The length of a docking pin is set by a screwed link between its fixed post and its lower sleeve; that link is your part. Take z = 0 at the post's lower face, up positive.

Post: plain 16.02 bore for 6 mm, M16 × 1.5 thread to z 40.5, reamed 14.00 bore from 45 to 62, then free room, 15 across, up to z 74. Sleeve: top face at z −36 in the middle setting; going down into it, 16.02 bore for 6 mm, the same thread to 24.5 deep, 14.00 bore from 29 to 45 deep. An 8 mm thick nut locks against each face.

The pin must set 10 mm up or down and keep its axis. Its tip, 143 mm below the post in the middle setting, may see 300 N sideways now and then, and 90 N at every docking. Eight a year, near a warm mould.

Turned from quenched and tempered 42CrMo4 and zinc-plated. The thread is 86 long: 28 in the post, 36 between the faces and 22 in the sleeve.

Axis and adjustment are kept apart. The thread sets the length, while pilots of 13.98, 35 mm long above and 22 mm below, run in the reamed bores with 0.02 of play. The crests are turned to size for the plain bores. Set 10 mm out, 12 mm of thread and about 7 mm of pilot still hold in the post. Set 10 mm in, the top stops 1 mm short of the free room's end.

The worst section is the thread root, 14.2 mm, at the lower face of the post's nut: 300 N × 145 mm gives about 155 N/mm² against 750 yield. The everyday 90 N gives 46, which I estimate is about the limit of what a cut thread endures, so the docking should not load it harder.

The part in build123d (millimetres):

```python
"""Stud."""

from math import copysign, radians, tan
from build123d import *

STUD = 16
NUT_T = 8
STUD_FREE = 20
STUD_IN_POST, STUD_IN_SLEEVE = 28, 22
PILOT_D = 14
POST_PILOT_L = 35
SLEEVE_PILOT_L = 22
STUD_PLAY = 0.02
STUD_CHAMFER = 1
STUD_L = STUD_IN_POST + 2 * NUT_T + STUD_FREE + STUD_IN_SLEEVE


def path(corners):
    """A closed run of (start, end, radius) through corners (x, y) or (x, y, radius); the radius is 0 on a line and negative on a right turn."""
    arcs = []
    for before, corner, after in zip(corners[-1:] + corners[:-1], corners, corners[1:] + corners[:1]):
        at, radius = Vector(corner[:2]), sum(corner[2:])
        into, out = (at - Vector(before[:2])).normalized(), (Vector(after[:2]) - at).normalized()
        reach = radius * tan(radians(into.get_angle(out)) / 2) if radius else 0
        arcs.append((at - into * reach, at + out * reach, copysign(radius, into.cross(out).Z)))
    runs = [run for arc, following in zip(arcs, arcs[1:] + arcs[:1]) for run in (arc, (arc[1], following[0], 0))]
    return [((a.X, a.Y), (b.X, b.Y), radius) for a, b, radius in runs if (b - a).length > 1e-6]


def outline(corners, plane=Plane.XY):
    with BuildSketch() as sketch:
        with BuildLine():
            for start, end, radius in path(corners):
                RadiusArc(start, end, -radius) if radius else Line(start, end)
        make_face()
    return plane * sketch.sketch


def lathe(profile, mode=Mode.ADD):
    """Revolves corners (radius, z) about z."""
    revolve(outline(profile, Plane.XZ), Axis.Z, mode=mode)


def stud_profile():
    """From the post's end to the sleeve's; z = 0 where the thread begins. The crests are turned to size with the pilots."""
    r, pilot, c, top, bottom = STUD / 2, (PILOT_D - STUD_PLAY) / 2, STUD_CHAMFER, POST_PILOT_L, -STUD_L - SLEEVE_PILOT_L
    return [(0, top), (pilot - c, top), (pilot, top - c), (pilot, 0), (r, pilot - r), (r, r - pilot - STUD_L), (pilot, -STUD_L), (pilot, bottom + c), (pilot - c, bottom), (0, bottom)]


with BuildPart() as stud:
    lathe(stud_profile())

result = stud.part
```
